The job is to lock a round plate against turning, by fingers alone, and free it again with a quarter turn.

The plate is steel, 147 mm in diameter and 10 mm thick. It turns inside an iron cover whose rim has an M6 × 1 thread pointing at the plate's axis. Measured from that axis, the thread runs from 74 mm out to a flat boss face at 86 mm; the boss is 16 mm across. The screw presses on the plate's edge.

The plate must resist 3 Nm. Assume 1 Nm from the fingers and friction of 0.12. The screw is used for years and must still come right out. Hands and screw are oily. We build 600 heads a year, with one screw in each.

With 1 Nm of finger torque an M6 thread presses with about 1 / (0.2 × 0.006) = 830 N. Friction at 73.5 mm radius then holds 830 × 0.12 × 0.0735 = 7.3 Nm, over twice the need, so the screw can press straight on the plate.

It is turned in one piece from free-cutting steel and blackened. The head is 26 mm in diameter and 7 mm thick. On a smooth rim oily fingers slip: a hard pinch of 100 N gives only 100 × 0.12 × 0.026 = 0.31 Nm, not 1 Nm, and the plate then holds about 2.3 Nm of the 3 Nm it needs. So the rim has a straight knurl of 1 mm pitch, 0.4 mm deep, over the full 6 mm between its chamfers. As the fingers turn, the skin in the grooves is pushed against one flank of each. These flanks stand at 45° and even without friction hold as much sideways as presses on them. For 1 Nm it is enough that 1 / (100 × 0.026) = 38% of the pinch bears on these flanks; the plate's 3 Nm takes only 3 / 7.3 = 0.41 Nm, or 16%. A 12 mm neck holds it off the boss; when the tip is tight there is still 2.75 mm between neck and boss, so the head never bottoms first.

The tip is 4 mm in diameter and 2 mm long, smaller than the thread's core. If it spreads a little with use, it can still pass back through the thread. A relief ends the thread at the neck.

The part in CadQuery (millimetres):

```python
"""Plate lock screw."""

import cadquery as cq

EDGE = 0.5
LOCK_Y = 86
LOCK_TURN = 90
PLATE_D = 147
KNURLS = 82  # round 26 mm, a pitch of 1 mm
KNURL_DEEP = 0.4  # less than EDGE, so that the grooves run out in the chamfers

PITCH = {3: 0.5, 4: 0.7, 5: 0.8, 6: 1, 8: 1.25, 10: 1.5, 12: 1.75, 14: 2, 16: 2}
LOCK_TIP = PLATE_D / 2 + PITCH[6] * LOCK_TURN / 360

# The half section through points (diameter, z); outer corners are chamfered.
line = [
    (0, LOCK_TIP),
    (4 - 2 * EDGE, LOCK_TIP), (4, LOCK_TIP + EDGE), (4, LOCK_TIP + 2),
    (6 - 2 * EDGE, LOCK_TIP + 2), (6, LOCK_TIP + 2 + EDGE), (6, LOCK_Y + 1),
    (4.5, LOCK_Y + 1), (4.5, LOCK_Y + 3),
    (12 - 2 * EDGE, LOCK_Y + 3), (12, LOCK_Y + 3 + EDGE), (12, LOCK_Y + 7),
    (26 - 2 * EDGE, LOCK_Y + 7), (26, LOCK_Y + 7 + EDGE),
    (26, LOCK_Y + 14 - EDGE), (26 - 2 * EDGE, LOCK_Y + 14),
    (0, LOCK_Y + 14),
]

# The straight knurl of the head: square bars, corner inwards, cut 90 degree grooves.
knurl = (
    cq.Workplane("XY", origin=(0, 0, LOCK_Y + 7))
    .polarArray(26 / 2, 180 / KNURLS, 360, KNURLS)
    .polygon(4, 2 * KNURL_DEEP)
    .extrude(7)
)

result = (
    cq.Workplane("XZ")
    .polyline([(d / 2, z) for d, z in line])
    .close()
    .revolve(360, (0, 0, 0), (0, 1, 0))
    .cut(knurl)
)
```
